Two of these guide a magnet stack along the outside of a fixed stainless tube, one at each end of the stack.

- Tube: 7.6 mm, ground, greased for life; speed up to 400 mm/s.
- Housing: a sleeve with a 14.2 mm bore. Its end lies 6.5 mm from the stack's end face.
- Wiper: rubber, 7.6 x 11 x 2 mm, at the outer end. A steel washer stands 6.75 mm from the stack, and should press the wiper by about 0.25 mm so that nothing rattles.
- Side load: about 5 N, from the magnets pulling off centre. The magnets, 8.3 mm inside, must never touch the tube.
- Temperature: -10 to 60 °C.
- Quantity: 6,000 a year.

A light load on a greased, ground tube suits acetal, which runs quietly and won't mark the steel.

The bore is 7.7 mm, 0.1 mm over the tube. At -10 °C it closes by about 0.02 mm against the steel, so it stays free. The magnets have 0.35 mm of radial room. The ring takes up 0.05 of it at its bore and 0.05 in the sleeve, and the magnets' own play in the sleeve takes 0.1, which leaves 0.15.

The ring is 6.5 mm long, to end level with the sleeve. An 11 mm recess, 1.5 mm deep, holds the 2 mm wiper. The wiper stands 0.5 mm proud and the washer presses it back by 0.25.

That leaves 5 mm of running length. 5 N over 7.6 × 5 mm is 0.13 MPa, very little for acetal.

Outside it is 14.1 mm, which still clears the sleeve at 60 °C. Bore, recess and outside are turned in one chucking, so they are concentric.

The model, in build123d:

```python
"""Outer wear ring."""

from build123d import *

CARRIAGE_L = 40
EDGE = 0.3
CLIP_EDGE = 1.5
CLIP_T = 1
MAGNETS, MAGNET_T, YOKE_T = 4, 3, 1.5
POLE_PITCH = MAGNET_T + YOKE_T
HALF_STACK = (MAGNETS * POLE_PITCH + YOKE_T) / 2
SPACER_T = 1
SPACER_X = CARRIAGE_L / 2 - CLIP_EDGE - CLIP_T - SPACER_T
SLEEVE_END_PLAY = 0.5  # room for the stack's scatter; the scrapers' heels take it up
SLEEVE_L = 2 * SPACER_X - SLEEVE_END_PLAY
OUTER_RING_OD, OUTER_RING_ID = 14.1, 7.7
OUTER_RING_L = SLEEVE_L / 2 - HALF_STACK
SCRAPER_D = 11
SCRAPER_SEAT = 1.5
ON_BASE = (Align.CENTER, Align.CENTER, Align.MIN)

with BuildPart() as wear:
    Cylinder(OUTER_RING_OD / 2, OUTER_RING_L, align=ON_BASE)
    chamfer(wear.edges().sort_by(Axis.Z)[-1], EDGE)
    with Locations((0, 0, OUTER_RING_L)):
        CounterBoreHole(OUTER_RING_ID / 2, SCRAPER_D / 2, SCRAPER_SEAT)

result = wear.part
```
